A trailing wheel arm of a tracked carrier swings about this pin. All sizes count outward from the pin's middle, and both ends are alike.

- The arm's plastic bushes, 16 mm bore, lie from 59.6 to 76.6.
- The plates that hold the pin lie from 77.4 to 85.3; their holes are 16.2.
- A beam wall ends at 88, with a 16.8 mm hole.
- Worst load: 4.5 kN at each end, when the wheel strikes a kerb.
- The arm swings about 25 degrees, in mud and water.
- A mechanic must be able to draw the pin out sideways with hand tools.
- The vehicle is overweight, so grams count.
- 2,000 a year.

Between the middle of a bush and the middle of its plate lie 13.3 mm, so each end bends the pin by 4,500 x 13.3 = 60 N·m. A 16 mm pin with a 10 mm bore has a section modulus of 341 mm3: 176 MPa, which 42CrMo4 bears with plenty in hand. A solid pin would have 402 mm3, only 18% more, for 64% more weight.

The bore comes free with drawn tube. The pin is turned from both ends, ground over its length for the bushes, and zinc plated against rust.

Nothing on it is larger than 16 mm, so it slides out sideways. A groove for a standard 16 mm circlip begins 0.3 mm outside each beam wall, beyond the bending. The ends are chamfered by 1 mm to find the bushes, and the whole pin is 185.6 long.

The model, in build123d:

```python
"""Pivot pin."""

from build123d import *

SHAFT_CLIPS = {15: (14.3, 1, 1.1), 16: (15.2, 1, 1.1), 20: (19, 1.2, 1.3), 45: (42.5, 1.75, 1.85)}  # DIN 471
PIN_D = 16
PIN_BORE = 10
BEAM_Y = 88
PIVOT_CLIP = BEAM_Y + 0.3


def outline(corners):
    """A face with straight sides. A corner is (x, y) or a Vector, or (corner, radius) if it is rounded."""
    corners = [c if isinstance(c, tuple) and isinstance(c[0], (tuple, Vector)) else (c, 0) for c in corners]
    face = Face(Wire.make_polygon([Vector(p) for p, _ in corners]))
    for point, radius in corners:
        if radius:
            face = face.fillet_2d(radius, [min(face.vertices(), key=lambda v: (Vector(v) - Vector(point)).length)])
    return face


def section(corners):
    """A half section for revolving about z, from (radius, z) corners."""
    return Plane.XZ * outline(corners)


def clip_end(d, start):
    """Corners of a shaft's end from a circlip groove on, going outward."""
    groove, _, wide = SHAFT_CLIPS[d]
    return [(d / 2, start), (groove / 2, start), (groove / 2, start + wide), (d / 2, start + wide), (d / 2, start + 3.5), (d / 2 - 1, start + 4.5), (0, start + 4.5)]


def both_ends(half):
    return [(r, -z) for r, z in half[::-1]] + half


PIN_HALF = clip_end(PIN_D, PIVOT_CLIP)

with BuildPart() as pin:
    revolve(section(both_ends(PIN_HALF)))
    Hole(PIN_BORE / 2)

result = pin.part
```
